This ring carries a drone's rotor motor and is tilted by links to steer. One design must serve both rotors, the lower one turned over: 400 a year. The datum is the tilt centre, with z toward the rotor.

- Up to four links attach at radius 60, z 0, on the x and y axes. Each ends in a ball joint 8 wide, in an eye Ø11, on an M2.5 × 14 screw. Each may carry 100 N.
- The motor's stator has a Ø52 bore with a flat 25.4 from the axis, and stands from z 9.5 to 19.5. Its windings, all outside Ø58, reach down to z 7. It reacts 1.8 N m and needs cooling air.
- A spinning boss, Ø47.6, reaches down inside it to z 8. The rotor's rim, Ø85, starts at z 7.3. Further out spin the blade roots, from radius 63.5 and down to z 7.4, and the heads of their bolts, from radius 68 and down to z 5.9.
- The ring sits on a spindle: Ø41.96 skirt up to z 7.5, flange at z −4, four M2.5 screws on radius 24.7, the first 22.5° from x.
- Three Ø2.4 leads leave at the back (+y).
- Ø4 screws pass along x to the centre.

Links, stator and spindle all meet here, so I mill one piece from 6061 and avoid stacked fits. At 400 a year a casting tool is not worth having.

The outside is a Ø95 rim, 13 high and 2.5 thick. Four clevis lugs grow from it, 17 wide with 8.05 slots, so each ball is held from both sides. At 100 N the M2.5 screw sees 100 / (2 × 3.4) = 15 MPa in shear.

Four spokes, 13 wide and 4 thick, join rim to core and leave windows for air. They end at z 6.5, half a millimetre under the windings.

The stator is bonded on a Ø51.92 tower with a flat against the torque. The tower is bored to Ø48.6, which clears the spinning boss by 0.5 all round and leaves a wall of 1.7, or 1.1 at the flat. The rear spoke has a Ø8 hole for a bushed lead outlet, and Ø4.4 ways run along x for the centre screws.

The model, in FreeCAD:

```python
"""Tilt ring."""

import math
import FreeCAD as App
import Part
from FreeCAD import Vector

PITCH = {2: 0.4, 2.5: 0.45, 3: 0.5, 4: 0.7, 5: 0.8}
CLEAR = {2: 2.4, 2.5: 2.9, 3: 3.4, 4: 4.5}
PLAY = 0.05
QUARTERS = (0, 90, 180, 270)
PIN_WAY = 4.4  # lets the trunnion screws and their key pass
SKIRT_TOP = 7.5
FLANGE_Z = -4
FLANGE_SCREW_R, FLANGE_SCREW_AT, FLANGE_TAP = 24.7, 22.5, 6.5
RING_D, RING_H, RIM_T = 95, 13, 2.5
LUG_R, LUG_W, LUG_END, LUG_ROUND = 60, 17, 66.5, 6
LUG_SLOT, LUG_FLOOR, LUG_FILLET = 8.05, 52, 2.8
LUG_SINK_D, LUG_SINK = 4.8, 2.6
CORE_D, CORE_BORE, TOWER_BORE = 56, 42, 48.6
SPOKE_W, SPOKE_Z, WINDOW_R = 13, 2.5, 3.5
SPOKE_BUSH_R = 33.5
SPOKE_HOLE = 8
STATOR_BORE = 52
STATOR_FLAT = 25.4
STATOR_Z = 9.5
STACK = 10
STATOR_SEAT = 51.92

ORIGIN, Z_AXIS = Vector(0, 0, 0), Vector(0, 0, 1)


def polar(r, angle, z=0):
    return Vector(r * math.cos(math.radians(angle)), r * math.sin(math.radians(angle)), z)


def bar(length, width, height, angle):
    """A box centred on the origin, turned about z."""
    box = Part.makeBox(length, width, height, Vector(-length / 2, -width / 2, -height / 2))
    return box.rotated(ORIGIN, Z_AXIS, angle)


def upright(shape):
    return [e for e in shape.Edges if e.BoundBox.ZLength > 1]


def at_radius(edges, radius):
    return [e for e in edges if abs(math.hypot(e.CenterOfMass.x, e.CenterOfMass.y) - radius) < 1e-3]


def rims(part, radius):
    return [e for e in part.Edges if isinstance(e.Curve, Part.Circle) and abs(e.Curve.Radius - radius) < 1e-4]


def facing(point, way):
    """The place at a point whose z points that way."""
    return App.Placement(point, App.Rotation(Z_AXIS, way))


def blind_tap(d, depth):
    """What tap and core drill take out below z = 0."""
    core, deep = (d - PITCH[d]) / 2, depth + 2 * PITCH[d]
    thread = Part.makeCylinder(d / 2, depth + 1, Vector(0, 0, -depth))
    drill = Part.makeCylinder(core, deep - depth, Vector(0, 0, -deep))
    tip = Part.makeCone(core, 0, 0.6 * core, Vector(0, 0, -deep), Vector(0, 0, -1))
    return thread.multiFuse([drill, tip]).removeSplitter()


FLANGE_SCREWS = [polar(FLANGE_SCREW_R, FLANGE_SCREW_AT + a, FLANGE_Z) for a in QUARTERS]
LUG_SCREW_WAYS = {0: (0, -1, 0), 90: (1, 0, 0), 180: (0, -1, 0), 270: (1, 0, 0)}  # the side on which each lug's screw head lies

rim = RING_D / 2 - RIM_T
ring = Part.makeCylinder(RING_D / 2, RING_H, Vector(0, 0, -RING_H / 2))
ring = ring.multiFuse([bar(2 * LUG_END, LUG_W, RING_H, angle) for angle in QUARTERS[:2]]).removeSplitter()
ring = ring.makeFillet(LUG_FILLET, at_radius(upright(ring), RING_D / 2))
lug_ends = [
    e for e in ring.Edges
    if e.BoundBox.ZLength < 0.01 and max(abs(e.CenterOfMass.x), abs(e.CenterOfMass.y)) > LUG_END - 0.01
]
ring = ring.makeFillet(LUG_ROUND, lug_ends)

# clevis slots
slot = Part.makeBox(2 * (LUG_END - LUG_FLOOR), LUG_SLOT, 2 * RING_H, Vector(LUG_FLOOR, -LUG_SLOT / 2, -RING_H))
slot = slot.makeFillet(LUG_FILLET, upright(slot))
ring = ring.cut([slot.rotated(ORIGIN, Z_AXIS, angle) for angle in QUARTERS])

windows = Part.makeCylinder(rim, 2 * RING_H, Vector(0, 0, -RING_H))
windows = windows.cut(Part.makeCylinder(CORE_D / 2, 2 * RING_H, Vector(0, 0, -RING_H)))
for angle in QUARTERS[:2]:
    windows = windows.cut(bar(RING_D, SPOKE_W, 2 * RING_H, angle))
windows = windows.makeFillet(WINDOW_R, upright(windows))
ring = ring.cut(windows)

ring = ring.cut(Part.makeCylinder(rim, RING_H, Vector(0, 0, SPOKE_Z - RING_H)))
core = Part.makeCylinder(CORE_D / 2, STATOR_Z - FLANGE_Z, Vector(0, 0, FLANGE_Z))
ring = ring.fuse(core).removeSplitter()

# stator seat, with a flat for the torque
seat = Part.makeCylinder(STATOR_SEAT / 2, STACK, Vector(0, 0, STATOR_Z))
seat = seat.cut(Part.makeBox(STACK, STATOR_BORE, STACK, Vector(STATOR_FLAT - 0.04, -STATOR_BORE / 2, STATOR_Z)))
ring = ring.fuse(seat).removeSplitter()

ring = ring.cut(Part.makeCylinder(CORE_BORE / 2, 2 * RING_H, Vector(0, 0, -RING_H)))
ring = ring.cut(Part.makeCylinder(TOWER_BORE / 2, RING_H, Vector(0, 0, SKIRT_TOP)))
ring = ring.makeChamfer(0.5, [min(rims(ring, CORE_BORE / 2), key=lambda e: e.CenterOfMass.z)])
ring = ring.cut(Part.makeCylinder((SPOKE_HOLE + PLAY) / 2, 2 * RING_H, Vector(0, SPOKE_BUSH_R, -RING_H)))
ring = ring.cut(Part.makeCylinder(PIN_WAY / 2, 2 * LUG_R, Vector(-LUG_R, 0, 0), Vector(1, 0, 0)))

tap = blind_tap(2.5, FLANGE_TAP)
for point in FLANGE_SCREWS:
    ring = ring.cut(tap.transformed(facing(point, Vector(0, 0, -1)).toMatrix()))

for angle, way in LUG_SCREW_WAYS.items():
    head = polar(LUG_R, angle) + Vector(*way) * (LUG_W / 2)
    inward = Vector(*way) * -1
    ring = ring.cut(Part.makeCylinder(LUG_SINK_D / 2, LUG_SINK, head, inward))
    ring = ring.cut(Part.makeCylinder(CLEAR[2.5] / 2, LUG_W / 2, head, inward))
    ring = ring.cut(Part.makeCylinder(2.5 / 2, LUG_W + 1, head, inward))

result = ring
Part.show(result)
```
